Needed: a brace that keeps the back of an aircraft seat from tipping rearward. The belts are anchored elsewhere, so it only takes the passenger leaning back, up to 500 N.

- Behind the seat is a frame post 40 mm wide. Its corners have a radius of 5 mm, so its front face is flat for 30 mm. An M8 bolt comes through it from the rear. Take the bolt's centre on that face as datum.
- The seat back's M8 bolt is 216 mm ahead of the datum and 111 mm above it, in the same upright plane.
- The seat back is flat and leans back by 14°.
- Both nuts must be reached with a spanner.

Two for each aircraft, 200 a year.

A strip with a foot at each end is enough, because the load is a push along it. It is laser-cut from 3 mm 5052 and folded twice. At 36 mm wide it stays within the post's 40 mm, and reaches only 3 mm past the flat on each side.

The strip between the folds is about 227 mm long. As a strut with hinged ends it would buckle at π² × 70,000 × 81/227² = 1.1 kN, twice the load, and the bolted feet help further.

One foot turns up behind the seat back and the other down on the post, so the corners between feet and strip stay open, at 91° and 105°. The upper nut lies above the strip and the lower one under it. Each nut's centre is about 25 mm from the strip, and the head of a 13 mm spanner needs about 15 mm. Each foot is 44 mm long with a 9 mm hole, and the upper one is folded to match the 14° lean.

CAD program (CadQuery, mm):

```python
"""Seat stay, in the aircraft's axes: -y is forward, z is up, and x = 0 is the strip's middle. The brief's datum lies at (0, 290, 1378)."""

import math
import cadquery as cq

FRAME = (40, 80)
POST_Y = 330
SEAT_Z = 862
SEAT_KNEE = -85
RECLINE = 14
PAN_T = 2.5
STAY_V, STAY_Z, STAY_W, STAY_T, STAY_FOOT = 620, 1405, 36, 3, 44
CLEAR = {3: 3.4, 4: 4.5, 5: 5.5, 6: 6.6, 8: 9, 10: 10.2, 12: 12.2}
FOLD_R = 4


def band(points, t):
    """The left and right sides of a folded sheet's section along its middle line, with sharp folds."""
    points, left, right = [cq.Vector(*p) for p in points], [], []
    for k, p in enumerate(points):
        a = (p - points[k - 1] if k else points[1] - p).normalized()
        b = (points[k + 1] - p).normalized() if k + 1 < len(points) else a
        shift = cq.Vector(-a.y - b.y, a.x + b.x) * (t / 2 / (1 + a.dot(b)))
        left.append(((p + shift).x, (p + shift).y))
        right.append(((p - shift).x, (p - shift).y))
    return left, right


def fold(point):
    """Selects the edge across the strip at a point (y, z) of its section."""
    return cq.selectors.NearestToPointSelector((0, *point))


BACK_PLANE = cq.Plane((0, SEAT_KNEE, SEAT_Z), (1, 0, 0), (0, -math.cos(math.radians(RECLINE)), math.sin(math.radians(RECLINE))))
STAY_CORNER, STAY_TOP = (BACK_PLANE.toWorldCoords((0, v, -PAN_T - STAY_T / 2)) for v in (STAY_V, STAY_V + STAY_FOOT))
STAY_POST_Z = STAY_Z - STAY_FOOT / 2 - 5

y = POST_Y - FRAME[1] / 2 - STAY_T / 2
left, right = band([(STAY_TOP.y, STAY_TOP.z), (STAY_CORNER.y, STAY_CORNER.z), (y, STAY_Z), (y, STAY_Z - STAY_FOOT)], STAY_T)

stay = (
    cq.Workplane("YZ")
    .polyline(left + right[::-1])
    .close()
    .extrude(STAY_W / 2, both=True)
    .edges(fold(left[1]) + fold(right[2]))
    .fillet(FOLD_R)
    .edges(fold(right[1]) + fold(left[2]))
    .fillet(FOLD_R + STAY_T)
)

# Bolt holes to the seat back and to the post
back_hole = (
    cq.Workplane(BACK_PLANE)
    .center(0, STAY_V + STAY_FOOT / 2 + 5)
    .circle(CLEAR[8] / 2)
    .extrude(-(PAN_T + STAY_T + 1))
)
post_hole = (
    cq.Workplane("XZ", origin=(0, y + STAY_T, STAY_POST_Z))
    .circle(CLEAR[8] / 2)
    .extrude(2 * STAY_T)
)

result = stay.cut(back_hole).cut(post_hole)
```
